Two backup cells lie under a plastic cover on a steel plate, outside on a robot's base. The seal between them has a second job: it should keep the cells from rattling.

All sizes are from the middle of the cover. Inside its skirt the cover offers 70.8 x 41.8 mm with 3.9 mm corners, and when screwed down its rim stands 1.3 mm off the plate, round a cell space of 55 x 36 mm. The cells, 14.5 across and 50.5 long, lie lengthwise 10.6 mm above and below the middle, with their undersides 1.4 mm off the plate.

The plate has a 30 x 14 window in the middle for the leads, screw threads right through it 32 mm to each side for M3 screws, which go in with thread locker, and four pressed bushes, 4.2 across, at 27 mm to each side, 13 above and 17 below, which aren't tight. Dust and splashing water must stay out of the base. The cover comes off every year or two. 150 a year.

A ring under the rim would seal the cover, but it would leave the cells loose. A full sheet does both jobs, so the gasket is 70 x 41 mm with 3.5 mm corners, 0.4 mm clear of the skirt all round. The window joins the cell space to the base anyway, so the bushes need no closing toward the cells. But the lower two reach 1.1 mm under the rim, and only 1.4 mm of pressed sponge is left outside them, where the rest of that edge has 2.5 mm. It keeps the water out of them, so the sheet must not be trimmed there.

The material is closed-cell EPDM sponge, 2 mm thick. Under the rim it is squeezed to 1.3 mm, about a third. Under the cells it gives way to 1.4 mm and pushes them against the cover, so they stay put without clips. After a year or two it springs back only in part, so a new one goes in each time the cover comes off; it costs little.

There are only three openings: the 30 x 14 window, which matches the plate's, and two 3.4 mm holes for the screws. The holes lie under the cover's thick end walls, where the sponge is pressed all round them. Water that creeps down a screw is stopped by the locker in its thread, not by the sponge, so the locker must be fresh each time the cover goes back on.

It is cut by laser from sheet. The sheet must have no chloroprene or PVC in it, as both give off hydrogen chloride under the beam, which is toxic and eats the machine. The shape is simple enough for a knife, but 150 a year don't call for one.

The part in build123d (millimetres):

```python
"""Battery gasket."""

from build123d import *

UP = (0, 0, 1)
CUT = Mode.SUBTRACT
CLEARANCE = {2: 2.3, 2.5: 2.9, 3: 3.4, 4: 4.5, 5: 5.5, 8: 9}
LAND_INSET = 1.5
SPONGE = 2
CELL_WINDOW = (30, 14)
CELL_COVER = (73, 44, 18.4)
CELL_SCREWS = [(-32, 0), (32, 0)]


def cell_cover_outline(inset=0.0):
    with BuildSketch() as outline:
        RectangleRounded(CELL_COVER[0] - 2 * inset, CELL_COVER[1] - 2 * inset, 5 - inset)
    return outline.sketch


def battery_gasket_outline():
    with BuildSketch() as outline:
        add(cell_cover_outline(LAND_INSET))
        RectangleRounded(*CELL_WINDOW, 3, mode=CUT)
        with Locations(*CELL_SCREWS):
            Circle(CLEARANCE[3] / 2, mode=CUT)
    return outline.sketch


outline = battery_gasket_outline()
thickness = SPONGE

with BuildPart() as sheet:
    extrude(outline, amount=thickness, dir=UP)

result = sheet.part
```
